This panel closes one corner of a tunnel robot's body, where the narrow end meets the wider middle. It keeps dripping water out and carries no load beyond knocks.

The frame has two upright faces that meet in an inward corner of 4 mm radius. Face A runs 125 mm from the corner, and face B runs 30 mm outward. Seen from outside with the roof up, face B stands at face A's left end. At the far end of each, a neighbouring panel stands across with its inner face at 125 and 30 mm; it carries foam tape that must be squeezed to 1 mm.

Heights count from the floor plate's underside. The floor plate fills 0 to 8 mm and the roof plate 124 to 132 mm. A belly plate lies below the floor, down to -4 mm, and water must drip off below it. Foam tape in the edges of floor and roof plate, at heights 0 to 1 and 130.2 to 131.7, stands 0.6 mm proud, and the panel must press it flush. M3 threads: face A at 56 mm from the corner, heights 4 and 128; at 120 mm, heights 14 and 118. Face B at 15 mm, heights 14 and 118. Yearly need: 120.

One sheet with one bend covers both faces and leaves no seam in the corner, where water would collect. I laser-cut it from 2 mm aluminium 5052, which bends without cracking, and powder-coat it. A 2 mm inside radius gives 4 mm outside, so the bend lies snugly in the frame's corner.

The legs are 124 and 29 mm long. Each upright edge so ends 1 mm short of its neighbour and presses into the foam tape there.

The panel is 136.7 mm high. Its lower edge hangs at -5 mm, 1 mm past the belly plate, so water drips off there. A hanging drop can still reach over so low a lip; what then creeps up the joint is stopped by the tape in the floor plate's edge. The upper edge ends 0.3 mm below the roof plate's top.

Six 3.4 mm holes match the frame's M3 threads. Their clearance takes up the spread of bend and coating.

The model, in FreeCAD:

```python
"""Side panel. Z = 0 lies 66 above the floor plate's underside. The frame's corner is at X 113, Y -108; face A runs along +X and face B along -Y."""

import FreeCAD as App
import Part
from FreeCAD import Vector

SEAM = 0.3  # from the panel's upper edge to the roof plate's top
BODY_L, BODY_W, BODY_H, WAIST_L, WAIST_W = 480, 220, 136, 230, 280
PANEL_T = 2
BELLY_T = 4
PLATE_T = 8
FRAME_X, FRAME_Y, WAIST_X, WAIST_Y = (size / 2 - PANEL_T for size in (BODY_L, BODY_W, WAIST_L, WAIST_W))
PANEL_Z, DRIP_EDGE = (BODY_H + BELLY_T) / 2, 1
PANEL_ENDS = (-DRIP_EDGE - PANEL_Z, BODY_H - SEAM - PANEL_Z)
EDGE_ROW = (BODY_H - BELLY_T - PLATE_T) / 2
POST = 20
POST_ROW = 52
POST_OFFSET = 5
CORNER_POST, WAIST_POST = (FRAME_X - POST / 2, FRAME_Y - POST / 2), (WAIST_X - POST / 2, FRAME_Y + POST / 2)
SIDE_SCREW_X = 169
SEAL_GAP = 1
ANTENNA_X = 150
CLEARANCE = {1.6: 1.8, 3: 3.4, 4: 4.5, 5: 5.5, 6: 6.6, 8: 9}
UP = Vector(0, 0, 1)
AHEAD = Vector(1, 0, 0)
NEAR = Vector(0, -1, 0)
SIDES = (-1, 1)


def facing(way, *points):
    """Places on a face whose outward normal is way: the mouths of holes, or the seats of screws."""
    return [(Vector(*point), way) for point in points]


def drilled(shape, mouths, d, depth):
    return shape.cut([Part.makeCylinder(d / 2, depth, point, way * -1) for point, way in mouths])


def bent_section(t, radius, start, corner, end):
    """The section of a sheet with one square bend, from the corners of its middle line."""
    a = (start - corner).normalize()
    b = (end - corner).normalize()
    diagonal = (a + b).normalize()
    centre = corner + (a + b) * (radius + t / 2)
    outer = [centre - way * (radius + t) for way in (b, diagonal, a)]
    inner = [centre - way * radius for way in (a, diagonal, b)]
    start_out, start_in = start - b * (t / 2), start + b * (t / 2)
    end_out, end_in = end - a * (t / 2), end + a * (t / 2)
    edges = [
        Part.LineSegment(start_out, outer[0]).toShape(),
        Part.Arc(*outer).toShape(),
        Part.LineSegment(outer[2], end_out).toShape(),
        Part.LineSegment(end_out, end_in).toShape(),
        Part.LineSegment(end_in, inner[0]).toShape(),
        Part.Arc(*inner).toShape(),
        Part.LineSegment(inner[2], start_in).toShape(),
        Part.LineSegment(start_in, start_out).toShape(),
    ]
    return Part.Face(Part.Wire(edges))


SIDE_SCREWS = [seat_ for s in SIDES for seat_ in (*facing(NEAR, (SIDE_SCREW_X, -BODY_W / 2, s * EDGE_ROW), (CORNER_POST[0] + POST_OFFSET, -BODY_W / 2, s * POST_ROW)),
                                                  *facing(AHEAD, (WAIST_L / 2, -WAIST_POST[1] - POST_OFFSET, s * POST_ROW)))]
antenna = False
mirrored = False

x, y = WAIST_X + PANEL_T / 2, -FRAME_Y - PANEL_T / 2
z = PANEL_ENDS[0]
section = bent_section(PANEL_T, PANEL_T, Vector(FRAME_X - SEAL_GAP, y, z), Vector(x, y, z), Vector(x, SEAL_GAP - WAIST_Y, z))
panel = section.extrude(UP * (PANEL_ENDS[1] - PANEL_ENDS[0]))
panel = drilled(panel, SIDE_SCREWS, CLEARANCE[3], PANEL_T)
if antenna:
    panel = drilled(panel, facing(NEAR, (ANTENNA_X, -BODY_W / 2, 0)), CLEARANCE[6], PANEL_T)
if mirrored:
    panel = panel.mirror(Vector(0, 0, 0), Vector(1, 0, 0))

result = panel
Part.show(result)
```
